The fixed foot of a desktop phone tracker carries a steel spindle on which the whole head turns, and it stands either on a desk or on a tripod plate; we need 30,000 a year for indoor use. With z up from the desk on the pan axis, the spindle's 28 mm flange rests at z 5.3, its 12 mm tail ends at z 1.2 and is tapped 1/4-20 for the tripod's screw, and the flange is 3 mm thick with three M2.5 threads at radius 11.2, at 90, 210 and 330°. A rubber ring 61 to 87.6 mm across and 1.5 thick touches the desk, a pinion sweeps out to radius 37 with its underside at z 8.5, the turning dome has an inside radius of 51.4 just above its rim at z 14, its floor's lowest ribs are at z 16.5, and a knock can bring 3.5 N m through the spindle.

The spindle needs a stiff seat in a shallow dish, so I mould the base in ABS with a 2.2 mm floor. A hub, three screw towers and three ribs meet the flange at z 5.3. Twelve radial ribs run from a ring round the flange to the rim and stop at z 7.5, 1 mm under the pinion.

The sole lies at z 1.0, 0.2 mm below the spindle's tail. A tripod plate that fits inside the rubber ring therefore seats on the sole first, and its screw clamps the hub between plate and flange instead of pulling on the small screws. Those are M2.5 × 5 with 2 mm of plastic under their heads, which leaves 3 mm in the flange. Their heads stay inside the sole.

The rubber ring sits in a recess 0.5 mm deep, which centres it. The wall flares from radius 46 at the sole to 50.7 at z 15.5, so it overlaps the dome's rim by 1.5 mm and hides the running gap.

CAD program (FreeCAD, mm):

```python
"""Base."""

from math import cos, radians, sin, tan

import FreeCAD as App
import Part
from FreeCAD import Vector

WALL = 2.0
FINE_DRAFT = 0.6  # degrees, on ribs, posts and driver holes
SOLE_Z, SOLE_R = 1.0, 46.0
BASE_KNEE_Z, BASE_KNEE_R, BASE_TOP_Z, BASE_R = 9.5, 50.1, 15.5, 50.7
BASE_FLOOR, BASE_RIBS, BASE_RIB_Z = 2.2, 12, 7.5
PAD_IN, PAD_OUT, PAD_T = 30.5, 43.8, 1.5  # radii and thickness of the foot pad
BASE_ANGLES, BASE_SCREW_R = (90, 210, 330), 11.2
BASE_SCREW = 2.5
DRIVER_HOLE = 5.6
BASE_SCREWS = [(BASE_SCREW_R * cos(radians(a)), BASE_SCREW_R * sin(radians(a))) for a in BASE_ANGLES]
TAIL_D = 12.0
DISC_D = 28.0
DISC_Z = 5.3
ORIGIN, AXIS_Z = Vector(0, 0, 0), Vector(0, 0, 1)


def lean(height, angle=FINE_DRAFT):
    return height * tan(radians(angle))


def outline(corners):
    """A face in the XZ plane through corners (x, z) or (x, z, radius), the first one sharp."""
    points = [Vector(c[0], 0, c[1]) for c in corners]
    count = len(points)
    edges, last = [], points[0]
    for i in range(1, count + 1):
        corner, point = corners[i % count], points[i % count]
        if len(corner) == 3:
            radius = corner[2]
            back = (points[i - 1] - point).normalize()
            ahead = (points[(i + 1) % count] - point).normalize()
            half = back.getAngle(ahead) / 2
            start = point + back * (radius / tan(half))
            end = point + ahead * (radius / tan(half))
            middle = point + (back + ahead).normalize() * (radius / sin(half) - radius)
            edges.append(Part.makeLine(last, start))
            edges.append(Part.Arc(start, middle, end).toShape())
            last = end
        else:
            edges.append(Part.makeLine(last, point))
            last = point
    return Part.Face(Part.Wire(edges))


def posts(places, d, start, end):
    """Drafted round posts or holes along z: d across at start, narrower at end."""
    height = end - start
    return [Part.makeCone(d / 2, d / 2 - lean(height), height, Vector(x, y, start)) for x, y in places]


def radial_ribs(angles, r0, r1, start, end, thick):
    """Ribs along the radius, narrowing on all four sides from start to end."""
    height = end - start
    inset = lean(height)
    rib = Part.makeWedge(r0, 0, -thick / 2, -thick / 2 + inset, r0 + inset,
                         r1, height, thick / 2, thick / 2 - inset, r1 - inset)
    rib.rotate(ORIGIN, Vector(1, 0, 0), 90)
    rib.translate(Vector(0, 0, start))
    return [rib.rotated(ORIGIN, AXIS_Z, a) for a in angles]


def turned(corners):
    """A solid of revolution about z from corners (r, z) or (r, z, radius)."""
    return outline(corners).revolve(ORIGIN, AXIS_Z, 360)


floor, centre, pilot, ring_r = SOLE_Z + BASE_FLOOR, [(0, 0)], TAIL_D / 2 + 0.1, DISC_D / 2 + 0.4

shell = turned([(0, SOLE_Z), (SOLE_R, SOLE_Z, 1.2), (BASE_KNEE_R, BASE_KNEE_Z, 3), (BASE_R, BASE_TOP_Z), (BASE_R - WALL + 0.2, BASE_TOP_Z),
                (BASE_KNEE_R - WALL + 0.1, BASE_KNEE_Z + 0.4, 1), (SOLE_R - 1.2, floor, 0.8), (0, floor)])

# The spindle's flange stands on a hub, three towers and three ribs, inside a ring from which deep ribs run to the rim
adds = posts(centre, TAIL_D + 2 * WALL, floor, DISC_Z)
adds += posts(BASE_SCREWS, DRIVER_HOLE + 3.6, floor, DISC_Z)
adds += radial_ribs([a + 60 for a in BASE_ANGLES], pilot + 1, ring_r + 0.5, floor, DISC_Z, 1.6)
adds.append(turned([(ring_r - 0.1, floor), (ring_r + 1.6, floor), (ring_r + 1.5, BASE_RIB_Z), (ring_r, BASE_RIB_Z)]))
rib = outline([(ring_r + 0.5, floor - 1), (SOLE_R - 0.5, floor - 1), (SOLE_R + 2, BASE_RIB_Z), (ring_r + 0.5, BASE_RIB_Z)])
rib.translate(Vector(0, 1, 0))
rib = rib.extrude(Vector(0, -2, 0)).common(radial_ribs([0], ring_r, BASE_R, floor - 1, BASE_RIB_Z, 1.4)[0])
adds += [rib.rotated(ORIGIN, AXIS_Z, 360 * k / BASE_RIBS) for k in range(BASE_RIBS)]
part = shell.multiFuse(adds).removeSplitter()

cuts = [turned([(0, SOLE_Z), (pilot, SOLE_Z), (pilot + 0.05, DISC_Z - 0.4), (pilot + 0.45, DISC_Z), (0, DISC_Z)])]
cuts += posts(BASE_SCREWS, DRIVER_HOLE, SOLE_Z, DISC_Z - WALL)
cuts += [Part.makeCylinder(BASE_SCREW / 2 + 0.2, DISC_Z + 1, Vector(x, y, 0)) for x, y in BASE_SCREWS]
# recess of the foot pad
recess = Part.makeCylinder(PAD_OUT + 0.2, PAD_T - SOLE_Z, Vector(0, 0, SOLE_Z))
cuts.append(recess.cut(Part.makeCylinder(PAD_IN - 0.2, PAD_T - SOLE_Z, Vector(0, 0, SOLE_Z))))
for tool in cuts:
    part = part.cut(tool)

result = part.removeSplitter()
Part.show(result)
```
